Two of these turn a guide block's 4 mm balls from the loaded rows into the return bores. Datum: the steel body's end face, top face (depth) and centreline (out).

- Rows: 9.9 out, depths 13.2 and 19.2. Returns: 17.05 out, depths 11.28 and 21.12, mouths 4.8 mm.
- Rail: top at depth 12.5, 20 wide, waist 13.2; groove radius 2.08.
- Body: reamed 2.5 mm holes, 3.2 deep, 11.5 out, depth 3.3; M2.5 threads 18.8 out, depth 16.2.
- Inner guides: half-round, radius 1.9, peg 1.55 x 4.2 mm, 13 out, depth 16.2.
- Ball keepers: top tab 8 x 1, 2.5 long, depth 10.6; lower tongues 10.75 long, toes 0.85 thick, sloping 15 degrees from 9.2 out, depth 22.3. Seal strips, 0.6 mm thick under the tongues, 9 to 15.5 out and down to depth 25.3, run 11 mm past the body.
- Outer face: seal; M6 x 0.75 grease nipple or plug, depth 6, entering 4.9 or 5.4 mm. Grease must reach both guides; some users feed it from the side.
- Room: depths 0 to 26.5.
- Balls arrive at up to 1 m/s; 200,000 a year.

Four curved passages, a thread and several seats in one piece call for moulding. Acetal is tough, slides well and resists grease.

The turns are 4.4 mm wide at 3.7 mm radius and open toward the body, so the mould can release them. A blunt scoop, 0.2 mm off the rail's groove, lifts the balls out. Mouths toward the return bores are flared.

Passages and bores must line up, so two moulded pins of 2.55 mm are pressed into the reamed holes. They also hold the cap when the seal's screws are out.

At 11 mm long the cap has 7 mm for the port and 4 mm for a feed hole behind it. A channel 1 mm deep, closed by the body's face, takes grease to both guides. Side ports are moulded shut and can be pierced into wells behind them.

Hollows from the seal's side keep the walls even. The cap is 43 mm wide and runs from depth 0.6 to 25.3, clear of table and bed.

The model, in CadQuery:

```python
"""End cap."""

from math import cos, radians, sin, tan
import cadquery as cq

HEIGHT = 30  # block's top to rail's foot
RAIL_W, RAIL_H, WAIST_W = 20, 17.5, 13.2
RAIL_TOP = HEIGHT - RAIL_H
FOOT_H, FOOT_CHAMFER = 4.1, 0.7
RIDGE_H = 2
SLOPE = (RAIL_W - WAIST_W) / 2  # 45 degrees from the waist to the head and to the foot
WAIST_Z = HEIGHT - FOOT_H - SLOPE
HEAD_Z = 16.2  # the ridge of the head, midway between two rows of balls
BALL_D, CONTACT = 4, 45
RACE_R = 0.52 * BALL_D  # preload and the races' crowning are some microns
ROW_Y, ROW_DZ = 9.9, 3
PASSAGE_D, TURN_R, LOOP_TILT = 4.4, 3.7, 15
SCOOP_X = 2.6  # the scoop's blunt tip, 0.2 thick, stands this far from the body
ROOF_Z = 10
WALL_Y = 9.8
REBATE_Y, REBATE_Z = 15.5, 22.5
BORE_MOUTH = 4.8
SCREW_Y = 18.8
PIN_D = 2.5
PIN_L = 2.5
PIN_Y = 11.5
PIN_Z = 3.3
PEG_D = 1.5
PRESS, LEAD = 0.05, 0.3  # moulded pins are so much larger than their holes, and have this chamfer
CAP_L, CAP_W, CAP_ZS, CAP_CHAMFERS = 11, 43, (0.6, 25.3), (1.8, 0.8)
DRAFT, RAIL_GAP, PLAY, FIT = 0.6, 0.2, 0.1, 0.05
SCREW_HOLE_D, SLOT_PLAY, END_PLAY = 3.1, 0.15, 0.25
HOOK_Y, HOOK_Z = 10.3, 24.2  # a hook over the toe of the lower retainer's tongue
PORT_D = 6
PORT_Z = 6
PORT_DEPTH = 7
FEED_D = 2.5
SIDE_PORT_D, SIDE_PORT_X, SIDE_PORT_DEPTH = 5, 6, 6
PANEL_X, PANEL_Z, PANEL_SIZE, PANEL_DEPTH = 4.8, 17, (4, 11), 0.3
CHANNEL_W, CHANNEL_DEPTH, CHANNEL_Y = 1.5, 1, 13
CORE_R, POCKET_Y, POCKET_Z, POCKET_SIZE, POCKET_DEPTH = 0.8, 17.9, 5.2, (4, 5.4), 2.2
WELL_Y, WELL_W, WELL_DEPTH = 13.9, 1.4, 8.5  # grease stands here, behind the side port's skin
CORES = [  # outline and depth of the hollows behind the seal
    ([(4.8, 2.3), (11.8, 2.3), (11.8, 8.4), (7.2, 10.3), (4.8, 10.3)], 8.5),
    ([(11, 10.8), (19.8, 10.2), (19.8, 13.3), (15.6, 13.3), (15.6, 19.1), (19.8, 19.1), (19.8, 23.6), (17.5, 23.6),
      (11.8, 21.6)], 3.7),
]
GUIDE_R = 1.9
GUIDE_PEG_Y, GUIDE_PEG_L = 13, 4.2
TAB_L, TAB_T, TAB_W = 2.5, 1, 8
TAB_Z = ROOF_Z + PLAY + TAB_T / 2
TOE_Y, TOE_T = 9.2, 0.85
SIDES = (1, -1)
SCREWS = [(s * SCREW_Y, HEAD_Z) for s in SIDES]
PINS = [(s * PIN_Y, PIN_Z) for s in SIDES]
LEGS = [cq.Location(cq.Vector(0, 0, HEAD_Z), cq.Vector(1, 0, 0), turn) for turn in (0, 180)]
LEG_LOOPS = [
    cq.Location(cq.Vector(0, ROW_Y, s * ROW_DZ), cq.Vector(1, 0, 0), s * LOOP_TILT)
    * cq.Location(cq.Vector(0, TURN_R, 0))
    for s in SIDES
]
LOOPS = [leg * loop for leg in LEGS for loop in LEG_LOOPS]


def rows(outward=0):
    """(y, z) of the four rows of balls, moved along their lines of contact away from the rail."""
    y, dz = ROW_Y + outward * cos(radians(CONTACT)), ROW_DZ + outward * sin(radians(CONTACT))
    return [(i * y, HEAD_Z + j * dz) for i in SIDES for j in SIDES]


RAIL_RACES = rows(RACE_R - BALL_D / 2)


def both_sides(half):
    """A closed outline from its corners at +y."""
    return half + [(-y, z) for y, z in reversed(half)]


def rail_section():
    """Head with four races, waist and foot, as a thin slice behind the YZ plane."""
    side, waist = RAIL_W / 2, WAIST_W / 2
    ridge0, ridge1, foot = HEAD_Z - RIDGE_H / 2, HEAD_Z + RIDGE_H / 2, HEIGHT - FOOT_H
    races = cq.Workplane("YZ").pushPoints(RAIL_RACES).circle(RACE_R).extrude(-1)
    return (
        cq.Workplane("YZ")
        .polyline(both_sides([
            (side - (ridge0 - RAIL_TOP), RAIL_TOP), (side, ridge0),
            (side, ridge1), (waist, ridge1 + SLOPE), (waist, WAIST_Z),
            (side, foot), (side, HEIGHT - FOOT_CHAMFER),
            (side - FOOT_CHAMFER, HEIGHT)]))
        .close()
        .extrude(-1)
        .cut(races)
    )


def rebate_z(y):
    """The floor of the rebate in which the lower retainer lies; it slopes like the loop beside it."""
    return REBATE_Z + (y - WALL_Y) * tan(radians(LOOP_TILT))


def rail_room(gap):
    return (
        rail_section().faces(">X").wires().toPending()
        .offset2D(gap, "intersection")
        .extrude(-1, combine=False)
    )


def cap_corners():
    side, (z0, z1), (c0, c1) = CAP_W / 2, CAP_ZS, CAP_CHAMFERS
    return both_sides([(side - c0, z0), (side, z0 + c0), (side, z1 - c1), (side - c1, z1)])


def cap_blank():
    toe, over, top = TOE_Y - FIT, TOE_T + FIT, CAP_ZS[1] + 1
    rebate = (  # the body's rebate goes on through the cap, under a hook
        cq.Workplane("YZ")
        .polyline(both_sides([
            (HOOK_Y, HOOK_Z), (HOOK_Y, rebate_z(HOOK_Y) + over), (toe, rebate_z(toe) + over),
            (toe, rebate_z(toe) - FIT), (REBATE_Y, rebate_z(REBATE_Y) - FIT), (REBATE_Y, top)]))
        .close()
        .extrude(-1)
    )
    section = (
        cq.Workplane("YZ").polyline(cap_corners()).close().extrude(-1)
        .cut(rail_room(RAIL_GAP))
        .cut(rebate)
    )
    return section.faces(">X").wires().toPending().extrude(CAP_L, taper=DRAFT, combine=False)


def mitred(arm):
    """Two copies of an arm, each square to one loop of a leg, that meet between the rows."""
    upper = cq.Workplane("XY").box(60, 60, 60, centered=(True, True, False))
    return cq.Workplane(obj=arm.val().moved(LEG_LOOPS[0])).intersect(upper).mirror("XY", union=True)


def half_cylinder(radius):
    return (
        cq.Workplane("XY", origin=(0, 0, PASSAGE_D / 2))
        .moveTo(0, -radius)
        .threePointArc((radius, 0), (0, radius))
        .close()
        .extrude(-2 * PASSAGE_D)
    )


def cap_passages():
    """What is sunk into the cap's face toward the body."""
    r = PASSAGE_D / 2
    turn = (  # where it meets the rail's race it leaves the scoop
        cq.Workplane("YZ")
        .moveTo(TURN_R, r)
        .lineTo(0, r + FIT)
        .lineTo(0, -r - FIT)
        .lineTo(TURN_R, -r)
        .threePointArc((TURN_R + r, 0), (TURN_R, r))
        .close()
        .revolve(180, (0, 0, 0), (0, -1, 0))
    )
    # blunts the scoop
    turn = turn.union(cq.Workplane("YZ").moveTo(-TURN_R, 0).circle(RACE_R - RAIL_GAP + FIT).extrude(SCOOP_X))
    # flares the mouth at the return bore
    turn = turn.union(
        cq.Solid.makeCone(BORE_MOUTH / 2, BALL_D / 2, 1, cq.Vector(0, TURN_R, 0), cq.Vector(1, 0, 0)))
    seat = mitred(half_cylinder(GUIDE_R + FIT))

    passages = cq.Workplane("YZ")
    for loop in LOOPS:
        passages = passages.union(turn.val().moved(loop))
    for leg in LEGS:
        passages = passages.union(seat.val().moved(leg))

    pegs = (  # holes for the guides' pegs
        cq.Workplane("YZ")
        .pushPoints([(s * GUIDE_PEG_Y, HEAD_Z) for s in SIDES])
        .circle(PEG_D / 2)
        .extrude(GUIDE_PEG_L + 2 * END_PLAY)
    )
    # grease channel from the port to both guides and both wells
    channel = cq.Workplane("YZ").moveTo(0, PORT_Z).rect(2 * WELL_Y, CHANNEL_W).extrude(CHANNEL_DEPTH)
    branches = (
        cq.Workplane("YZ")
        .pushPoints([(s * CHANNEL_Y, PORT_Z) for s in SIDES])
        .rect(CHANNEL_W, HEAD_Z - ROW_DZ - r - PORT_Z, centered=(True, False))
        .extrude(CHANNEL_DEPTH)
    )
    feed = cq.Workplane("YZ").moveTo(0, PORT_Z).circle(FEED_D / 2).extrude(CAP_L - PORT_DEPTH)
    pockets = (  # hollows beside the side ports keep the walls even
        cq.Workplane("YZ")
        .pushPoints([(s * POCKET_Y, POCKET_Z) for s in SIDES])
        .rect(*POCKET_SIZE)
        .extrude(POCKET_DEPTH)
        .edges("|X")
        .fillet(CORE_R)
    )
    wells = (
        cq.Workplane("YZ")
        .pushPoints([(s * WELL_Y, POCKET_Z) for s in SIDES])
        .rect(WELL_W, POCKET_SIZE[1])
        .extrude(WELL_DEPTH, taper=DRAFT)
    )
    slot = (  # slot for the top retainer
        cq.Workplane("YZ")
        .moveTo(0, TAB_Z)
        .rect(TAB_W + SLOT_PLAY, TAB_T + SLOT_PLAY)
        .extrude(TAB_L + END_PLAY)
    )
    for hollow in (pegs, channel, branches, feed, pockets, wells, slot):
        passages = passages.union(hollow)
    return passages


def cap_sides():
    """The sunk panels and the side ports, which are moulded shut and pierced only if they are used."""
    port = (
        cq.Workplane("XZ", origin=(0, CAP_W / 2, 0))
        .moveTo(SIDE_PORT_X, PORT_Z)
        .circle(SIDE_PORT_D / 2)
        .extrude(SIDE_PORT_DEPTH, taper=DRAFT)
    )
    panel = (
        cq.Workplane("XZ", origin=(0, CAP_W / 2, 0))
        .moveTo(PANEL_X, PANEL_Z)
        .rect(*PANEL_SIZE)
        .extrude(PANEL_DEPTH)
        .edges("|Y")
        .fillet(0.5)
    )
    return port.union(panel).mirror("XZ", union=True)


def cap_hollows():
    """What is sunk into the cap's face toward the seal."""
    plane = cq.Plane(origin=(CAP_L, 0, 0), xDir=(0, -1, 0), normal=(-1, 0, 0))
    hollows = cq.Workplane(plane)
    for corners, depth in CORES:
        core = (
            cq.Workplane(plane)
            .polyline(corners)
            .close()
            .extrude(depth, taper=DRAFT)
            .edges()
            .filter(lambda e: e.BoundingBox().xlen > 1)
            .fillet(CORE_R)
        )
        hollows = hollows.union(core)
    hollows = hollows.mirror("XZ", union=True)
    screws = cq.Workplane(plane).pushPoints(SCREWS).circle(SCREW_HOLE_D / 2).extrude(CAP_L, taper=DRAFT)
    port = cq.Workplane(plane).moveTo(0, PORT_Z).circle(PORT_D / 2).extrude(PORT_DEPTH)
    return hollows.union(screws).union(port)


# pins, pressed into the body, line the turns up with its races and bores
pins = (
    cq.Workplane("YZ")
    .pushPoints(PINS)
    .circle((PIN_D + PRESS) / 2)
    .extrude(-PIN_L)
    .faces("<X")
    .edges()
    .chamfer(LEAD)
)

result = cap_blank().cut(cap_passages()).cut(cap_hollows()).cut(cap_sides()).union(pins)
```
